Closing a drone's battery case for good is this piece's job, along with making sure the pack enters the aircraft only one way up. The case below is ABS, 33.4 x 81.4 mm outside with 2 mm corners and 1.1 mm walls; heights are from its rim. The rim has two gaps on the centre line: 10.4 mm wide in front, for the battery socket, whose top is level with the rim, and 8.3 mm wide at the rear, for the charging socket. A charger board lies inside with its top at -3.2, loose on pegs 11.5 mm either side of the centre line and 7.8 from the rear. Its charge lamp, 7 mm to one side and 4.2 from the rear, must be visible. The pack slides in under rails at +1.25, past a lintel at the mouth with a notch 2.4 mm wide, 4.5 mm off centre on the lamp's side, reaching up to +2.75. The user must not be able to open the case. 100,000 a year.

Nobody may open the case, so the lid is welded on by ultrasound, and it is ABS because the case is. The plate is 1.1 mm thick, which leaves 0.15 mm under the rails. Two tongues, 1.2 mm deep, fit just inside the long walls and hold it in place for welding. A plate that lay flat on the rim would melt unevenly and might be prised off, so the underside has an energy director: a ridge 0.25 mm high and 0.5 mm wide at its foot, 0.55 mm in from the edge, all round except over the rim's two gaps. It stops 0.5 mm short of these, so that it doesn't stand on the battery socket. Melted, it spreads to a film of 0.06 mm at most, which still leaves 0.09 mm under the rails.

A rib 1.2 mm wide and 1.3 mm high, 4.5 mm off centre, is the key. It passes the lintel's notch with 0.6 mm a side, and with the pack turned over it is on the wrong face. It runs nearly the full length of the lid.

Two pins reach down 3.2 mm and keep the charger board on its pegs, and a 2 mm hole shows the lamp. The key points up and everything else down, so the mould is a plain two-part one.

CAD program (CadQuery, mm):

```python
"""Battery lid, as it lies on the case: the rim is at z = 19, the rear at y = 66, and the lamp's side is +x."""

import cadquery as cq

DRAFT = 1
RIB_DRAFT = 0.7
PACK_W = 33.4
PACK_FRONT_Y = -15.4
PACK_REAR_Y = 66
PACK_L = PACK_REAR_Y - PACK_FRONT_Y
PACK_MID_Y = (PACK_FRONT_Y + PACK_REAR_Y) / 2
PACK_RIM_Z = 19
PACK_WALL = 1.1
RIM_GAPS = [(PACK_FRONT_Y, 10.4), (PACK_REAR_Y, 8.3)]  # y, width
DIRECTOR_H = 0.25  # its sides slope at 45 degrees, so its foot is twice as wide
KEY_X = 4.5
KEY_W = 1.2
KEY_H = 1.3
CHARGER_Y = 58.2
CHARGER_Z = 14.8
CHARGER_PEG_X = 11.5
CHARGE_LAMP = (7, 3.6)
BOARD_T = 1


def pack_outline(inset=0):
    return cq.Sketch().rect(PACK_W - 2 * inset, PACK_L - 2 * inset).vertices().fillet(2 - inset)


def under_rim(y):
    """A workplane at the rim's level that faces down."""
    return cq.Workplane(cq.Plane(origin=(0, y, PACK_RIM_Z), xDir=(1, 0, 0), normal=(0, 0, -1)))


# energy director, as moulded: it reaches below the rim's level, and melts in welding
foot = PACK_WALL / 2 - DIRECTOR_H
director = under_rim(PACK_MID_Y).placeSketch(pack_outline(foot)).extrude(1.5 * DIRECTOR_H, taper=45)
director = director.cut(  # the two slopes meet in the ridge's edge
    cq.Workplane("XY", origin=(0, PACK_MID_Y, PACK_RIM_Z - 2 * DIRECTOR_H))
    .placeSketch(pack_outline(foot))
    .extrude(2 * DIRECTOR_H + 0.1, taper=45)
)
for y, width in RIM_GAPS:
    director = director.cut(
        cq.Workplane("XY", origin=(0, y, PACK_RIM_Z - 1)).rect(width + 1, 3).extrude(2, taper=RIB_DRAFT)
    )

lid = (
    cq.Workplane("XY", origin=(0, PACK_MID_Y, PACK_RIM_Z))
    .placeSketch(pack_outline())
    .extrude(PACK_WALL)
)
lid = lid.cut(  # the charge lamp shows here
    cq.Workplane("XY", origin=(CHARGE_LAMP[0], CHARGER_Y + CHARGE_LAMP[1], PACK_RIM_Z))
    .circle(1)
    .extrude(PACK_WALL)
)
lid = lid.union(director)

key = (
    cq.Workplane("XY", origin=(KEY_X, PACK_MID_Y, PACK_RIM_Z + PACK_WALL))
    .slot2D(PACK_L - 1, KEY_W, 90)
    .extrude(KEY_H, taper=DRAFT)
)
lid = lid.union(key)

tongue_x = PACK_W / 2 - PACK_WALL - 0.65
tongues = (  # tongues that locate it for welding
    under_rim(PACK_MID_Y)
    .pushPoints([(tongue_x, 0), (-tongue_x, 0)])
    .rect(1.2, PACK_L - 2 * PACK_WALL - 1.6)
    .extrude(1.2, taper=RIB_DRAFT)
)
pegs = (  # keep the charger board on its pegs
    under_rim(CHARGER_Y + 2.8)
    .pushPoints([(CHARGER_PEG_X, 0), (-CHARGER_PEG_X, 0)])
    .circle(1.8 / 2)
    .extrude(PACK_RIM_Z - CHARGER_Z - BOARD_T, taper=RIB_DRAFT)
)

result = lid.union(tongues).union(pegs)
```
